This part is the clamp ring between a valve's metal diaphragm and the nut that holds it down. It also guides the button that shuts the valve. Take the top of the diaphragm's flat rim as datum.

Below the 0.3 mm thick rim lies a sealing bead, 24.3 to 24.8 mm in diameter. A groove surrounds it out to 26.4 mm; beyond that the body is level with the bead again and must take none of the clamp force. The nut's flat shoulder covers everything outside 19 mm diameter and comes to rest 3.4 mm above the datum. It presses with 10 kN, and all of that must reach the bead. A 26.8 mm bore in the body locates the ring and ends 1.2 mm above the datum.

The diaphragm domes upward inside 24 mm diameter, 0.85 mm high at the centre when free. It must move freely, yet find support close above it under 10 bar of gas. The button is 12.42 mm in diameter and slides 0.8 mm along the axis, 10 million times. If the diaphragm cracks, gas must be able to escape upward past the button.

The ring runs at up to 120 °C and is baked at 200 °C. Quantity: 3,000 a year.

The clamp force decides the material. The bead has 19.3 mm², so 10,000 / 19.3 = 520 MPa acts on the thin diaphragm under this ring. Annealed 316 could dent there; hardened 17-4PH stays flat. Every surface is round about one axis, so the ring is turned from bar.

- **Clamp face:** a flat from 24 to 25.8 mm diameter, which covers the bead on both sides. It ends over the groove, 0.3 mm short of the level body outside, so none of the force lands there. The 3.4 mm thickness fills the height up to the nut's shoulder, which also spans the bead's diameter, so the force passes almost straight down.
- **Underside:** a cone rises from 24 mm diameter to 0.8 mm at 13.5 mm. The free dome stands about 0.58 mm high there, so it moves clear but has metal 0.2 mm above it.
- **Bore:** 12.5 mm, which leaves the button 0.08 mm of play. That guides it and lets leaking gas through.
- **Outside:** 26.7 mm, 0.1 mm under the locating bore. The lower edge has a 0.45 mm chamfer that leads it in.

The part in build123d (millimetres):

```python
"""Bonnet."""

from build123d import *

EDGE = 0.3  # broken edges
REGISTER_D, REGISTER_PLAY = 26.8, 0.1
CHAMBER_D = 24
BONNET_H, BONNET_CONE_D, BONNET_CONE_H, CLAMP_D = 3.4, 13.5, 0.8, 25.8
BUTTON_BORE = 12.5
ON_BASE = (Align.CENTER, Align.CENTER, Align.MIN)


def disc(d, z0, z1, mode=Mode.ADD):
    """A round length on the axis of the piece being built."""
    with Locations((0, 0, z0)):
        Cylinder(d / 2, z1 - z0, align=ON_BASE, mode=mode)


def bore(d, z0, z1):
    disc(d, z0, z1, Mode.SUBTRACT)


def cone(d0, d1, z0, z1, mode=Mode.ADD):
    with Locations((0, 0, z0)):
        Cone(d0 / 2, d1 / 2, z1 - z0, align=ON_BASE, mode=mode)


with BuildPart() as bonnet:
    disc(REGISTER_D - REGISTER_PLAY, 0, BONNET_H)
    chamfer(bonnet.edges().group_by(Axis.Z)[0], (REGISTER_D - REGISTER_PLAY - CLAMP_D) / 2)
    cone(CHAMBER_D, BONNET_CONE_D, 0, BONNET_CONE_H, Mode.SUBTRACT)
    bore(BUTTON_BORE, 0, BONNET_H)
    chamfer(bonnet.edges().group_by(Axis.Z)[-1], EDGE)

result = bonnet.part
```
